- Cuts grass under a robotic mower; three per machine, 180,000 a year, plus spares.
- Swings freely on a shoulder screw: shoulder 6 mm across and 1.2 mm long, head 9 mm.
- The pivot runs at radius 83 mm from the spindle. The outermost corners must cut at radius 110.
- 2,250 rpm, either direction, so that wear is shared.
- It must fold back when it meets a stone, and lie within radius 95 when folded.
- Always wet, often left dirty. The owner replaces it with a hand tool.

Tip speed is 26 m/s, enough for a thin edge to cut grass, so the blade can be light and do little harm. At 35 x 18 x 0.6 mm it weighs about 2.5 g and pulls with 13 N. Across the hole that is about 2 MPa, so strength does not set the thickness.

The hole sits 8.4 mm from one end. That puts the outer corners at √(109.6² + 9²) = 110 mm, and the inner ones at 92 mm when the blade is folded. It is 6.2 mm wide on the 6 mm shoulder, and the 1.2 mm length leaves 0.6 mm of end play, so dirt does not jam it.

Stainless 420 can be hardened, here to 52 HRC, and resists rust. A die pierces and blanks it in one stroke. After hardening, both long edges are ground at 20 degrees, since either may lead.

The part in FreeCAD (millimetres):

```python
"""Blade. Ground on both long edges, since the disc turns either way."""

import math
import FreeCAD as App
import Part
from FreeCAD import Vector

BLADE_L, BLADE_W, BLADE_T, BLADE_EYE, BLADE_BEVEL = 35, 18, 0.6, 8.4, 20

BLADE_HOLE = 6.2

blade = Part.makeBox(BLADE_L, BLADE_W, BLADE_T, Vector(-BLADE_EYE, -BLADE_W / 2, 0))
blade = blade.makeFillet(0.5, [e for e in blade.Edges if e.BoundBox.ZLength > BLADE_T / 2])

run = BLADE_T / math.tan(math.radians(BLADE_BEVEL))
profile = Part.makePolygon([
    Vector(-20, BLADE_W / 2, 0),
    Vector(-20, BLADE_W / 2 - run, BLADE_T),
    Vector(-20, -BLADE_W / 2 + run, BLADE_T),
    Vector(-20, -BLADE_W / 2, 0),
    Vector(-20, BLADE_W / 2, 0),
])
blade = blade.common(Part.Face(profile).extrude(Vector(60, 0, 0)))
blade = blade.cut(Part.makeCylinder(BLADE_HOLE / 2, 2, Vector(0, 0, -1)))

result = blade.removeSplitter()
Part.show(result)
```
